Seven cross-frames stand along the spine of a ride gondola, with seat rows back to back. Positions are (out, up) from the spine's axis in mm, alike on both sides.

- Spine: 325 tube, as rolled; frames slide on from its ends.
- Seat rails 40 × 12, tops at (617, −244), (376, −341), falling 22° inward.
- Stringers 25 × 25, outer faces at (231, −937) level, and (524, −805), (911, −513) at 37°.
- Sheets: trough (349, −937), (1057, −404), (1013, −234); floor (1026, −379), (770, −572), (600, −572), (698, −211), (250, −392); lip liner from the floor's outer end to (989, −234); back wall (28, 455), (28, 741), (200, 782), (478, 782), under a roof at 798.
- Lock hood: underside at 446, out to 180.
- Rods: 30 at (110, 360), 20 at (46, 268), 16 at (120, 321). The 20 rod may press with 26 kN.
- Cable bushes: holes of 14 mm at (132, 162), (100, 162). Locating pin: 6.75 at (158, 170).
- 84 a year.

Nearly everything in the gondola meets this frame, so one flat laser-cut plate carries all the positions and serves as the welding jig.

The 20 mm rod sets the thickness. In 4 mm S355, 26 kN bears 26,000 / (20 × 4) = 325 MPa, under the yield of 355. In 3 mm it would be 433.

A rolled tube is neither exactly round nor exactly to size. The bore is therefore 328.2 mm, wide enough to slide along the spine. Four lands of 40° stand in to 325.2 mm; they are dressed to the actual tube and welded.

Rails and stringers drop into open notches, 0.4 mm wider than the bars and as deep as they are. The rods get 0.3 mm of play.

Three windows on each side, with 30 mm corners, take out plate that carries little. The strips left between them run from the spine to the seat rails and the skin.

CAD program (build123d, mm):

```python
"""Rib. x runs out from the gondola's middle and y up from the ground, so the spine's axis is at (0, 1700)."""

import math
from functools import cache
from build123d import *

PITCH = {5: 0.8, 6: 1, 8: 1.25, 10: 1.5, 12: 1.75, 16: 2, 20: 2.5, 24: 3}
LOOM_BUSH = (14, 11, 4.3)
AXIS_Z = 1700
PAD_CORNER = 30
RIB_T = 4
RIB_CORNER = 7.2
SPINE = (325, 6)
SPINE_GAP, LANDS, LAND_SPAN = 1.6, 4, 40  # a rib's bore takes the tube as it is rolled; its lands, of so many degrees, are dressed to the tube and welded
TROUGH = [(1, 760), (350, 760), (1060, 1295), (1015, 1470), (986, 1470)]
TROUGH_T = 3
STUD_ROWS = (50, 220, 385, 550, 705, 845)
KEEL_ROW = 230
BOARD_EDGES = (250, 698)
FOOTWELL = [(600, 1128), (770, 1128), (1026, 1321)]
PANEL_T = 1.5
LINER_TOP = (989, 1466)
BACK_WALL = [(30, 2155), (30, 2440), (200, 2480), (478, 2480)]
ROOF_Z = 2500
HOOD = [(30, 2190), (30, 2146), (180, 2146), (180, 2035)]
STRINGER = (25, 25, 2)
SEAT_RAIL = (40, 12)
SEAT_BOLT_AT = (130, 390)
RIB_WAIST = [(232, 1800), (178, 1900)]
RIB_WINDOWS = [[(50, 830), (330, 830), (540, 1000), (530, 1130), (50, 1130)], [(50, 1190), (170, 1190), (170, 1450), (50, 1450)], [(290, 1190), (545, 1190), (595, 1380), (290, 1255)]]
PAN_EDGE = (693, 1616)
PAN_SLOPE = 22
PAN_T = 118
HINGE_Y = -110
HINGE_Z = 2060
HINGE_ROD = 30
STOP_ROD, STOP_R, STOP_ANGLE = 16, 40, 255
PAWL_ROD = 20
PAWL_PIVOT = (64, -92)
STRUT_FOOT = (-48, -190)
PIVOT_THREAD = (8, 13)
LOCK_SWITCH_AT = -22
HOSE_AT = 10
LOOM_V = -198
LOOM_D = LOOM_BUSH[0]
FRONT = (0, -1, 0)
OUT = (1, 0, 0)
IN = (-1, 0, 0)


def sin(degrees):
    return math.sin(math.radians(degrees))


def cos(degrees):
    return math.cos(math.radians(degrees))


def tan(degrees):
    return math.tan(math.radians(degrees))


def polar(r, angle, centre=(0, 0)):
    return centre[0] + r * cos(angle), centre[1] + r * sin(angle)


def both_sides(half, flip=0):
    """A whole outline from the half on one side of an axis; flip is the coordinate that changes sign."""
    return [*half, *[tuple(-v if k == flip else v for k, v in enumerate(p)) for p in reversed(half) if p[flip]]]


def along(a, b, distance, left=0):
    """The point at a distance from a toward b, and so far to the left of that line."""
    way = (Vector(b[:2]) - Vector(a[:2])).normalized()
    return a[0] + way.X * distance - way.Y * left, a[1] + way.Y * distance + way.X * left


def shifted(points, left, closed=False):
    """The line that runs beside these points, so far to the left of each stretch."""
    ends = [*points[1:], points[0]] if closed else points[1:]
    lefts = left if isinstance(left, tuple) else [left] * len(ends)
    lines = [(Vector(along(a, b, 0, d)), Vector(b) - Vector(a)) for a, b, d in zip(points, ends, lefts)]
    pairs = zip([lines[-1], *lines], lines) if closed else zip(lines, lines[1:])
    met = [tuple(p + u * ((q - p).cross(v).Z / u.cross(v).Z))[:2] for (p, u), (q, v) in pairs]
    return met if closed else [tuple(lines[0][0])[:2], *met, tuple(lines[-1][0] + lines[-1][1])[:2]]


def outline(points, radius=0):
    """A face through these corners, each rounded by its third number, or else by the radius."""
    spots, turns = [Vector(p[0], p[1]) for p in points], []
    for k, spot in enumerate(spots):
        r = points[k][2] if len(points[k]) > 2 else radius
        back, on = (spots[k - 1] - spot).normalized(), (spots[(k + 1) % len(spots)] - spot).normalized()
        half = back.get_angle(on) / 2
        if r and half < 89.99:
            turns.append((spot + back * (r / tan(half)), spot + (back + on).normalized() * (r / sin(half) - r), spot + on * (r / tan(half))))
        else:
            turns.append((spot,))
    edges = []
    for before, turn in zip([turns[-1], *turns], turns):
        edges += [Edge.make_line(before[-1], turn[0])] + ([Edge.make_three_point_arc(*turn)] if len(turn) > 1 else [])
    face = Face(Wire(edges))
    return face if face.normal_at().Z > 0 else -face


def arc_strip(inner, outer, span):
    """A piece of a ring, even about +x."""
    with BuildSketch() as strip:
        with BuildLine():
            for r in (inner, outer):
                CenterArc((0, 0), r, -span / 2, span)
            for angle in (-span / 2, span / 2):
                Line(polar(inner, angle), polar(outer, angle))
        make_face()
    return strip.sketch


def punch(points, d):
    """Cuts round holes in the sketch that is being drawn."""
    with Locations(points):
        Circle(d / 2, mode=Mode.SUBTRACT)


SECTION = Plane((0, 0, 0), FRONT, IN)


def lock_point(u, v):
    """Where a point of the lock lies in the section."""
    return -HINGE_Y - u, HINGE_Z + v


def section_plane(a, b, distance=0):
    """The face of a sheet that runs from a to b in the section, seen from its right; x runs along the gondola."""
    (d, z), way = along(a, b, distance), (Vector(b[:2]) - Vector(a[:2])).normalized()
    return Plane((0, -d, z), OUT, (0, -way.Y, -way.X))


def under_pan(d, depth):
    """The point of the section that lies so far from the middle plane, and so deep under the seats' pans."""
    return d, PAN_EDGE[1] - (PAN_EDGE[0] - d) * tan(PAN_SLOPE) - depth / cos(PAN_SLOPE)


def in_section(plane, back, up=0):
    return tuple(SECTION.to_local_coords(plane.from_local_coords((0, back, up))))[:2]


PAN = Plane((0, -PAN_EDGE[0], PAN_EDGE[1]), OUT, (0, sin(PAN_SLOPE), cos(PAN_SLOPE)))  # y runs rearward from its edge
RAIL_TOP = PAN.offset(-PAN_T - PANEL_T)
FOOTBOARD = [*[under_pan(d, PAN_T + PANEL_T) for d in BOARD_EDGES], *FOOTWELL]
STUD_LINES = [section_plane(*TROUGH[:2], KEEL_ROW), *[section_plane(*TROUGH[1:3], s) for s in STUD_ROWS]]
STRINGER_LINES = [STUD_LINES[k] for k in (0, 2, 5)]
HOOD_Z = HOOD[1][1]
STOP_AT = polar(STOP_R, STOP_ANGLE)
RODS = {"Hinge rod": (HINGE_ROD, (0, 0)), "Pawl rod": (PAWL_ROD, PAWL_PIVOT), "Stop rod": (STOP_ROD, STOP_AT)}
LOOM_HOLES = both_sides([lock_point(u, LOOM_V) for u in (LOCK_SWITCH_AT, HOSE_AT)])
WALL_BACK = shifted(BACK_WALL, PANEL_T)


def rod_holes():
    for d, at in RODS.values():
        punch(both_sides([lock_point(*at)]), d + 0.3)
    punch(both_sides([lock_point(*STRUT_FOOT)]), PIVOT_THREAD[0] - PITCH[PIVOT_THREAD[0]])  # a pin through here locates the strut's boss while it is welded


@cache
def make_rib():
    inner, hood = shifted(TROUGH, TROUGH_T), RIB_WAIST[-1][0]
    edge = [*inner[1:3], along(*inner[3:1:-1], 1), LINER_TOP, (*FOOTBOARD[-1], PANEL_T / 3), *FOOTBOARD[-2:0:-1], under_pan(RIB_WAIST[0][0], PAN_T + PANEL_T), *RIB_WAIST,
            (hood, HOOD_Z), (WALL_BACK[0][0], HOOD_Z), *WALL_BACK[1:], (WALL_BACK[-1][0], ROOF_Z - PANEL_T)]
    notches = [(SEAT_RAIL, in_section(RAIL_TOP, back), PAN_SLOPE) for back in SEAT_BOLT_AT]
    for line in STRINGER_LINES:
        seat = SECTION.to_local_coords(line.offset(-TROUGH_T).origin)
        notches.append((STRINGER, (seat.X, seat.Y), math.degrees(math.atan2(-line.z_dir.Y, -line.z_dir.Z))))
    land = arc_strip(SPINE[0] / 2 + 0.1, SPINE[0] / 2 + 2 * SPINE_GAP, LAND_SPAN)
    with BuildPart() as rib:
        with BuildSketch():
            add(outline(both_sides(edge), RIB_CORNER))
            for side in (-1, 1):
                for window in RIB_WINDOWS:
                    add(outline([(side * d, z) for d, z in window], PAD_CORNER), mode=Mode.SUBTRACT)
                for (w, h, *_), (d, z), turn in notches:
                    with Locations((side * d, z)):
                        Rectangle(w + 0.4, 2 * h, rotation=side * turn, mode=Mode.SUBTRACT)
            punch([(0, AXIS_Z)], SPINE[0] + 2 * SPINE_GAP)
            with Locations((0, AXIS_Z)), PolarLocations(0, LANDS):
                add(land)
            punch(LOOM_HOLES, LOOM_D)
            rod_holes()
        extrude(amount=RIB_T)
    return rib.part


result = make_rib()
```
